A pull bar runs across the rear of a sliding cargo tray, outside its panel. One of these joins each end of the bar to a side wall. Sizes in mm are from the bar's axis, forward and up.
- The bar is a steel tube, 25 × 3. It ends in the plane of the wall's outer face and is welded to this part.
- The wall is 2 mm steel. Two M6 screws pass through it 112 ahead, 3 and 24 up, with nuts inside.
- A user may pull, lift or push the bar sideways with 400 N, shared by both ends.
- The tailgate opening leaves 50 outside the wall's face. The bed floor is 42 below the axis.
- Hands and clothes brush past it; it stands in the rain.
- 2,000 a year.

Tube end and wall face lie in one plane, so a flat plate joins them without a bend. Lifting is easy on it: 200 N × 112 mm over screws 21 mm apart puts about 1.1 kN on each, in shear.

Pushing sideways decides the steel, because it bends the plate across its 3 mm. With both ends held straight, 200 N over the 99.5 mm from tube to screws gives 10 N·m at the tube, and about 185 MPa. The thin wall will give a little and shift more of the moment to this end, so the plate is S355, and the sideways push has to be tested.

The outline widens from the tube to the screws. At the tube it leaves a land of about 2 mm all round for the weld, 0.5 of which goes to the broken edge. All corners of the outline are rounded, for hands and clothes. That alone would leave the edges along both faces square, and the laser leaves them sharp enough to cut a hand. So they are broken by 0.5 mm before welding, which also keeps the powder from lying thin there and letting in rust. The holes are 6.3 mm, a close fit, so the bar doesn't rattle. The plate is laser cut, and powder coated after welding.

The part in FreeCAD (millimetres):

```python
"""End plate. Its origin is on the pull bar's axis."""

import math

import FreeCAD as App
import Part
from FreeCAD import Vector

WALL_T = 2
FRAME_T = 3
M6_CLOSE = 6.3
DECK_Z = 83
WALL_Z = DECK_Z - WALL_T
END_SCREW_Y, END_SCREW_ZS = 34, (45, 66)
END_FRONT_Y, END_H = 62, 66
BAR_D = 25
BAR_Y = -78
BAR_Z = 42
EDGE_BREAK = 0.5  # along the outline on both faces, for hands and powder


def rounded(*corners):
    """A polygon from (u, v, corner radius)."""
    points = [Vector(-FRAME_T / 2, u, v) for u, v, _ in corners]
    arcs = []
    for i, (_, _, radius) in enumerate(corners):
        point = points[i]
        back = (points[i - 1] - point).normalize()
        ahead = (points[(i + 1) % len(points)] - point).normalize()
        half = back.getAngle(ahead) / 2
        setback = radius / math.tan(half)
        middle = point + (back + ahead).normalize() * (radius / math.sin(half) - radius)
        arcs.append((point + back * setback, middle, point + ahead * setback))
    edges = []
    for i, (start, middle, end) in enumerate(arcs):
        edges.append(Part.Arc(start, middle, end).toShape())
        edges.append(Part.LineSegment(end, arcs[(i + 1) % len(arcs)][0]).toShape())
    return Part.Wire(edges)


nose, top, front = BAR_D / 2 + 2, WALL_Z - 0.5 - BAR_Z, END_FRONT_Y - BAR_Y
profile = rounded(
    (-nose, 2 - nose, 10),
    (-BAR_Y + 20, top - END_H, 60),
    (front, top - END_H + 24, 35),
    (front, top, 5),
    (-BAR_Y - 8, top, 60),
    (-nose, nose - 3, 10),
)

plate = Part.Face(profile).extrude(Vector(FRAME_T, 0, 0))
outline = [edge for edge in plate.Edges if edge.BoundBox.XLength < FRAME_T / 2]
plate = plate.makeChamfer(EDGE_BREAK, outline)

screws = [
    Part.makeCylinder(M6_CLOSE / 2, FRAME_T + 2, Vector(-FRAME_T / 2 - 1, END_SCREW_Y - BAR_Y, z - BAR_Z), Vector(1, 0, 0))
    for z in END_SCREW_ZS
]

result = plate.cut(screws)
Part.show(result)
```
